- Holds the front left, as seen from ahead, of a floor robot's skirt under the chassis, and aims a sensor that looks for stairs.
- Datum: vertical axis of the skirt's 5.5 fixing hole; x toward the machine's middle, y rearward, z from the floor.
- Skirt ledge: top face z = 103, 3 thick, fixed from below.
- Chassis: steel underside at z = 186, from y = 0 rearward.
- Sensor: 26 wide, 14 high, 24 long, centred on x = 0. Its lens is at y = 26, z = 60 and looks forward, 30° below level. Two M3 holes in its side at x = 13 lie 6 and 18 behind the lens; they are reached from the middle.
- A bumper lies ahead of y = −12.
- The casters' bridge is welded under the chassis too: its foot, z = 181 to 186, begins at y = 49.
- Driving into a wall pushes the skirt back with 210 N at z = 97.
- Wet; 2,000 a year.

One piece of 3 mm S235, laser cut with a single bend, joins skirt, chassis and sensor. It is welded to the chassis and coated with it.

The direction of the plate decides its strength. The bump gives 210 N × 89 mm = 18.7 N m at the chassis. With the web standing fore and aft, its 46 mm root has 3 × 46² / 6 = 1,058 mm³ and sees 18 MPa. Turned across, the same plate would have 69 mm³ and 271 MPa, beyond its yield of 235.

The web's outer face for the screws is at x = 16 and its inner face at 13, flat against the sensor's side. Its tail reaches down behind the fixing to z = 56, with two 3.4 holes along the 30° sight line, so the sensor's aim comes from the laser and needs no setting. The foot is bent toward the skirt's hole and lies on the ledge at z = 103. It is 18 wide and has a hole for an M5 clinch nut, so the skirt is screwed on from below.

The web's rear edge is at y = 47, 2 ahead of the casters' bridge. A 48 mm root would see 16 MPa, but its edge at y = 49 would touch the bridge, with no gap for tolerances or paint.

The part in build123d (millimetres):

```python
"""Skirt hanger."""

from math import radians, tan
from build123d import *

UP = (0, 0, 1)
DOWN = (0, 0, -1)
RIGHT = (1, 0, 0)
LEFT = (-1, 0, 0)
AFT = (0, 1, 0)
FRONT, REAR = -1, 1
SKIRT_TOP = 103
PLATE = 3
CHASSIS_Z = 186
HANGER_WEB = 13
DROP_WINDOW, DROP_DIP = {FRONT: (26, 60), REAR: (20, 88)}, 30  # inward of its hanger's screw, and height; the beams pass under the skirt's hem, and meet the floor 50 ahead of the bumper and 100 behind it


def slope(angle):
    return tan(radians(angle))


def at(x, y, z, way=UP):
    """A place whose z axis points the given way."""
    return Location(Plane((x, y, z), x_dir=AFT if abs(way[0]) > 0.7 else RIGHT, z_dir=way))


DROP_SENSORS = {end: at(0, y, z, (0, -1, -slope(DROP_DIP))) for end, (y, z) in DROP_WINDOW.items()}
DROP_HOLES = (-6, -18)
DROP_SCREWS = [at(HANGER_WEB + PLATE, 0, z, RIGHT) for z in DROP_HOLES]


def rod(d, z0, z1, place=Location(), d1=None):
    """A cylinder, or a cone that ends at d1, along the z axis of a place."""
    plane = Plane(place * at(0, 0, z0, UP if z1 > z0 else DOWN))
    return Solid.make_cylinder(d / 2, abs(z1 - z0), plane) if d1 is None else Solid.make_cone(d / 2, d1 / 2, abs(z1 - z0), plane)


def cut(*solids):
    if solids:
        add(list(solids), mode=Mode.SUBTRACT)


def drill(places, d, depth=12, start=0):
    """Holes that run into the work from each place."""
    cut(*[rod(d, -start, -depth, place) for place in places])


def shape(points, plane=Plane.XY):
    """A polygon; a third number rounds that corner."""
    with BuildSketch(plane) as outline:
        area = sum(a[0] * b[1] - b[0] * a[1] for a, b in zip(points, [*points[1:], points[0]]))
        Polygon(*[p[:2] for p in points[:: 1 if area > 0 else -1]], align=None)
        for u, v, r in (p for p in points if len(p) > 2):
            fillet(outline.vertices().sort_by_distance((u, v, 0))[0], r)
    return outline.sketch


def prism(sketch, amount, way=UP, draft=0, edge=0):
    """A sketch drawn out one way, narrowing by the draft, with its far edge rounded."""
    with BuildPart() as solid:
        face = sketch.face() if sketch.face().normal_at().dot(Vector(way)) > 0 else -sketch.face()
        extrude(face, amount=amount, dir=way, taper=draft)
        if edge:
            fillet(solid.faces().sort_by(Axis((0, 0, 0), way))[-1].edges(), edge)
    return solid.part.solid()


def side_plane(x):
    """Sketches on it are drawn in y and z."""
    return Plane.YZ.offset(x)


def folded(points, t, plane, span):
    """A strip bent through points of a plane, its thickness to their left; inner radius t. span: along the plane's normal."""
    line = [Vector(*p) for p in points]
    ways = [(b - a).normalized() for a, b in zip(line, line[1:])]
    lefts = [Vector(-w.Y, w.X) for w in ways]
    near, far = [points[0]], [tuple(line[0] + lefts[0] * t)[:2]]
    for p, w0, w1, n0, n1 in zip(line[1:], ways, ways[1:], lefts, lefts[1:]):
        q, turns_left = p + (n0 + n1) * (t / (1 + n0.dot(n1))), w0.cross(w1).Z > 0
        near.append((p.X, p.Y, 2 * t if turns_left else t))
        far.append((q.X, q.Y, t if turns_left else 2 * t))
    outline = [*near, points[-1], tuple(line[-1] + lefts[-1] * t)[:2], *far[::-1]]
    return prism(shape(outline, plane.offset(span[0])), span[1] - span[0], plane.z_dir)


def flange(start, end, out, toward, t, height):
    """A square flange on the edge from start to end of the sheet's outer face; it stands 2 t beyond the edge, and height over that face."""
    start, edge = Vector(start), Vector(end) - Vector(start)
    plane = Plane(start, x_dir=out, z_dir=Vector(out).cross(Vector(toward)))
    return folded([(-t, 0), (2 * t, 0), (2 * t, height)], t, plane, sorted((0, edge.dot(plane.z_dir))))


CLEAR = {3: 3.4, 4: 4.5, 5: 5.5, 6: 6.6, 8: 9}
CLINCH = {4: (5.4, 7.9, 2), 5: (6.4, 8.7, 2), 6: (8.7, 11, 4)}  # shank, body, height
end = FRONT

(y, z), outer, knee = DROP_WINDOW[end], HANGER_WEB + PLATE, SKIRT_TOP + 2 * PLATE
web = [(-9, knee), (13, knee, 1.5), (13, z - 4, 3), (y + 8, z - 4, 3), (y + 21, z + 5, 3), (y + 21, CHASSIS_Z), (1, CHASSIS_Z), (-9, knee + 16, 8)]  # its rear edge stays 2 off the casters' bridge
with BuildPart() as bracket:
    extrude(shape(web, side_plane(HANGER_WEB)), amount=PLATE)
    add(flange((outer, -9, knee), (outer, 9, knee), DOWN, LEFT, PLATE, outer + 9))
    drill([at(0, 0, SKIRT_TOP + PLATE)], CLINCH[5][0])
    drill([DROP_SENSORS[end] * place for place in DROP_SCREWS], CLEAR[3])

result = bracket.part
```
